The upper arm of a ward robot ends in a short sleeve, and this is its outward half on the left arm. Measure from the shoulder axis where it crosses the arm's seam plane. An inner half meets it in that plane. A metal plate in the arm has its outer face 6 mm outward, with holes 32 behind and 39 below the axis and 26 ahead and 49 below. Screws of 2.9 mm come through them from the inner side, and end 13.5 outward. The forearm's shell ends 71 below the axis and must vanish into the sleeve; there it spans about 65 ahead to 66 behind, and 52 outward. Nothing may stand more than 85 outward. It is seen, touched and wiped daily, with no screws in view. Fifty a year.

With no screws in view, the sleeve has to be held from inside. Two 7 mm bosses reach from its outer wall to the metal plate, and the screws cut their own thread in 2.4 mm holes there, with 7.5 mm of grip. Such bosses on a rounded shell are easy to print in PA12, and 50 a year would not pay for a mould. The piece is then filled and painted, so that it wipes clean.

The wall is 2 mm. Its inside follows the forearm's surface 0.3 mm further out, so the sleeve slips over it without sanding. The hem lies 81 below the axis and laps the forearm by 10 mm, which hides the joint and shows a step of 2.3 mm, like cloth over a wrist. From there the sleeve closes to a round shoulder about 40 above the axis. Its widest point stands about 54 outward, well within the 85.

The model, in build123d:

```python
"""Left outer sleeve, drawn where it stands on the robot: x runs outward, y backward, z up.

The shoulder axis crosses the arm's seam plane at (215, -18, 935).
"""

import functools
import math
from build123d import *

SEAM = 0.3  # gap between the sleeve's inside and the forearm's surface
CLEAR = {3: 3.4, 4: 4.5, 5: 5.5, 6: 6.6}  # clearance holes; a tapped hole is drawn at its thread's diameter
PILOT = {2.2: 1.8, 2.9: 2.4}  # holes for screws that cut their own thread
DRAFT = 3  # degrees, at the parting of a half skin; the arm's skin is whole and has none
ARM_SPLIT = 215  # x of the seam between an arm's inner and outer halves
ARM_ROWS = tuple((z, front, rear, inner, outer, ARM_SPLIT, full) for z, front, rear, inner, outer, full in [
    (657, -142, -116, 212, 224, 2.2), (663, -153, -98, 210, 234, 2.2), (682, -161, -74, 208, 244, 2.3), (716, -156, -44, 206, 254, 2.4),
    (780, -124, 6, 204, 263, 2.4), (854, -87, 46, 204, 267, 2.4), (910, -65, 52, 204, 259, 2.4), (946, -47, 44, 204, 242, 2.4),
    (965, -31, 28, 206, 227, 2.3), (973, -12, 12, 210, 219, 2.1)])
PRINT_WALL = 2
SPINE_T = 6
SLEEVE_Z = 854
SLEEVE_SCREWS = [(14, 896), (-44, 886)]
ON = (Align.CENTER, Align.CENTER, Align.MIN)


def tan(degrees):
    return math.tan(math.radians(degrees))


def block(xs, ys, zs, mode=Mode.ADD):
    with Locations((sum(xs) / 2, sum(ys) / 2, sum(zs) / 2)):
        Box(abs(xs[1] - xs[0]), abs(ys[1] - ys[0]), abs(zs[1] - zs[0]), mode=mode)


def rounds(points, d, start, end, plane=Plane.XY, mode=Mode.ADD):
    """Bosses at points of a plane, from start to end along its normal."""
    with Locations(*[plane.location * Pos(x, y, min(start, end)) for x, y in points]):
        Cylinder(d / 2, abs(end - start), align=ON, mode=mode)


def holes(points, d, start, end, plane=Plane.XY):
    rounds(points, d, start, end, plane, Mode.SUBTRACT)


def even(rows, count):
    """Rows at even steps, on smooth curves through the given ones."""
    steps = [math.hypot(b[0] - a[0], max(abs(v - u) for u, v in zip(a[1:5], b[1:5]))) for a, b in zip(rows, rows[1:])]
    rates = [[(v - u) / h for u, v in zip(a, b)] for a, b, h in zip(rows, rows[1:], steps)]
    slopes = [rates[0], *([(p * k + q * h) / (h + k) for p, q in zip(a, b)] for a, b, h, k in zip(rates, rates[1:], steps, steps[1:])), rates[-1]]
    out = []
    for i in range(count):
        s, k = i * sum(steps) / (count - 1), 0
        while k < len(steps) - 1 and s > steps[k]:
            s, k = s - steps[k], k + 1
        t, h = s / steps[k], steps[k]
        weights = ((1 + 2 * t) * (1 - t) ** 2, t * t * (3 - 2 * t), t * (1 - t) ** 2 * h, t * t * (t - 1) * h)
        out.append([sum(w * v for w, v in zip(weights, values)) for values in zip(rows[k], rows[k + 1], slopes[k], slopes[k + 1])])
    return out


def spot(row, angle):
    z, x0, x1, y0, y1, mid, full = row
    c, s = math.cos(angle), math.sin(angle)
    r = (abs(c) ** full + abs(s) ** full) ** (-1 / full)
    return Vector((x0 + x1) / 2 + (x1 - x0) / 2 * r * c, mid + (y1 - mid if s > 0 else mid - y0) * r * s, z)


@functools.cache
def skin(rows, wall, count, half=False):
    """A smooth solid along z through rows, wall smaller all over. A half is the side toward -y, with draft at its parting."""
    rows, rings = even(rows, count), []
    angles = [math.pi * k / 16 for k in (range(16, 33) if half else range(-8, 24))]
    for i, row in enumerate(rows):
        below, above, points = rows[max(i - 1, 0)], rows[min(i + 1, count - 1)], []
        for a in angles:
            point = spot(row, a)
            out = (spot(row, a + 0.01) - spot(row, a - 0.01)).cross(spot(above, a) - spot(below, a)).normalized()
            deep = row[5] - point.Y
            point -= out * (wall + half * tan(DRAFT) * deep * (1 - deep / (row[5] - row[3])))
            if i in (0, count - 1):
                point = Vector(point.X, point.Y, row[0] + (-wall if i else wall))
            points.append(point)
        curve = Edge.make_spline(points, periodic=not half, parameters=list(range(len(points) + (not half))))
        rings.append(Wire([curve, Edge.make_line(points[-1], points[0])] if half else [curve]))
    return Solid.make_loft(rings)


def arm_skin(wall=0):
    """The left arm; its rows run fore and aft, so x and y change places."""
    return skin(ARM_ROWS, wall, 28).mirror(Plane((0, 0, 0), z_dir=(1, -1, 0)))


ACROSS = Plane.YZ  # sketch (y, z), normal +x
ARM_SCREW_X = ARM_SPLIT - 2.5  # seat of the shell screws' heads


def arm_half(grow, zs, outer, on_spine, at_tip=()):
    """Half of a sleeve or forearm, with a boss at each screw."""
    with BuildPart() as half:
        block((ARM_SPLIT, 300) if outer else (190, ARM_SPLIT), (-200, 100), zs)
        add(arm_skin(PRINT_WALL - grow), mode=Mode.SUBTRACT)
        for points, start in ((on_spine, ARM_SPLIT + SPINE_T), (at_tip, ARM_SPLIT)):
            if points:
                rounds(points, 7 if outer else 9, *((start, 290) if outer else (195, ARM_SPLIT)), ACROSS)
        add(arm_skin(-grow), mode=Mode.INTERSECT)
        if outer:
            holes([*on_spine, *at_tip], PILOT[2.9], ARM_SPLIT, ARM_SCREW_X + 17, ACROSS)
        else:
            holes([*on_spine, *at_tip], CLEAR[3], 195, ARM_SPLIT, ACROSS)
            holes([*on_spine, *at_tip], 6.2, 195, ARM_SCREW_X, ACROSS)
    return half.part


@functools.cache
def make_left_outer_sleeve():
    return arm_half(PRINT_WALL + SEAM, (SLEEVE_Z, 990), True, SLEEVE_SCREWS)


result = make_left_outer_sleeve()
```
